Inside a toy's gearbox, this wheel takes the drive from a worm and hands it to a pinion through a slipping clutch. Heights are from the wheel's mid-plane. An acetal worm (one start, module 0.5, 20 degrees, 6 mm pitch diameter) runs 9 mm from the axis of a fixed 2 mm steel axle. Behind, a boss on the case begins at 1.5 mm. In front, an acetal pinion's collar begins at 8.6 mm, and from it three fingers, 120 degrees apart, reach back to 0.1 mm behind the mid-plane. Their right-angled noses stand 0.4 mm out from a 7.2 mm circle, and at the tips their inner faces are 2.8 mm off the axis. To slip, the fingers need room to bend inward by 0.4 mm. They must click round when a leg is held, at up to 16 N mm. The yearly number is 100,000, greased once.

The 9 mm centre distance leaves a 6 mm pitch radius: 24 teeth of module 0.5. I make the teeth straight, so that the wheel pulls plainly out of the mould, and let backlash take up the worm's lead angle. The rim is 2.6 mm wide.

The front is a recess with twelve right-angled grooves, 0.1 mm larger in radius than the fingers' outline. Twelve divides by three, so all the noses seat together, every 30 degrees. Behind the grooves 1.2 mm of rim remains below the teeth.

A 4.2 mm hub rises to the pinion's collar at 8.6 mm and keeps the fingers 0.2 mm off the recess floor. It stands 0.7 mm inside the fingers, enough for their 0.4 mm bend. The 2.15 mm bore widens slightly toward both ends, since two core pins meet in it.

PA6 runs well against the acetal of worm and pinion. A pin gate behind the rim stays clear of the teeth and the case's boss.

The model, in CadQuery:

```python
"""Worm wheel. Its grooved recess is the outer half of the clutch. The teeth are straight; the backlash takes up the worm's lead angle."""

from math import acos, cos, degrees, pi, radians, sin, tan
import cadquery as cq

PLAY, EASE = 0.2, 0.05  # the clutch's clearance on diameter; how far the teeth run into the root circle
LEAST_DRAFT = 0.6
MODULE = 0.5
PRESSURE_ANGLE = 20
DEDENDUM = 1.4
BACKLASH = 0.1
GEAR_FACE = 2.6
WHEEL_TEETH = 24
LEAD = pi * MODULE
WHEEL_HUB_D = 4.2
COLLAR_Z = 8.6
CLUTCH_D = 7.2
CLUTCH_FLOOR = -0.3
GROOVES = 12
NOSE = 0.4
GEAR_Z = 10.4
AXLE_BORE = 2.15


def polar(radius, angle):
    return radius * cos(radians(angle)), radius * sin(radians(angle))


def gear(teeth, face, shift=0):
    pitch, angle = MODULE * teeth / 2, radians(PRESSURE_ANGLE)
    base, root, tip = pitch * cos(angle), pitch - MODULE * (DEDENDUM - shift), pitch + MODULE * (1 + shift)
    half = (LEAD / 2 + 2 * shift * MODULE * tan(angle) - BACKLASH / 2) / (2 * pitch) + tan(angle) - angle

    def flank(radius, side=1):
        roll = acos(min(base / radius, 1))
        return polar(radius, side * degrees(half - tan(roll) + roll))

    tooth = (
        cq.Workplane("XY")
        .moveTo(*flank(root - EASE))
        .threePointArc(flank(pitch + shift * MODULE), flank(tip))
        .lineTo(*flank(tip, -1))
        .threePointArc(flank(pitch + shift * MODULE, -1), flank(root - EASE, -1))
        .lineTo(root / 2, 0)
        .close()
        .extrude(face / 2, both=True)
    )
    body = cq.Workplane("XY").circle(root).extrude(face / 2, both=True)
    for i in range(teeth):
        body = body.union(tooth.rotate((0, 0, 0), (0, 0, 1), 360 / teeth * i))
    return body


def clutch(points, height, gap=0):
    """A cylinder with right-angled points."""
    radius = CLUTCH_D / 2 + gap
    noses = (
        cq.Workplane("XY", origin=(0, 0, CLUTCH_FLOOR))
        .polarArray(radius - NOSE, 0, 360, points)
        .polygon(4, 4 * NOSE)
        .extrude(height)
    )
    return cq.Workplane("XY", origin=(0, 0, CLUTCH_FLOOR)).circle(radius).extrude(height).union(noses)


hub = (
    cq.Workplane("XY", origin=(0, 0, CLUTCH_FLOOR))
    .circle(WHEEL_HUB_D / 2)
    .extrude(COLLAR_Z - CLUTCH_FLOOR, taper=LEAST_DRAFT)
)
bore = cq.Workplane("XY").circle(AXLE_BORE / 2).extrude(GEAR_Z, both=True, taper=-LEAST_DRAFT)

result = (
    gear(WHEEL_TEETH, GEAR_FACE)
    .cut(clutch(GROOVES, GEAR_FACE, PLAY / 2))
    .union(hub)
    .cut(bore)
)
```
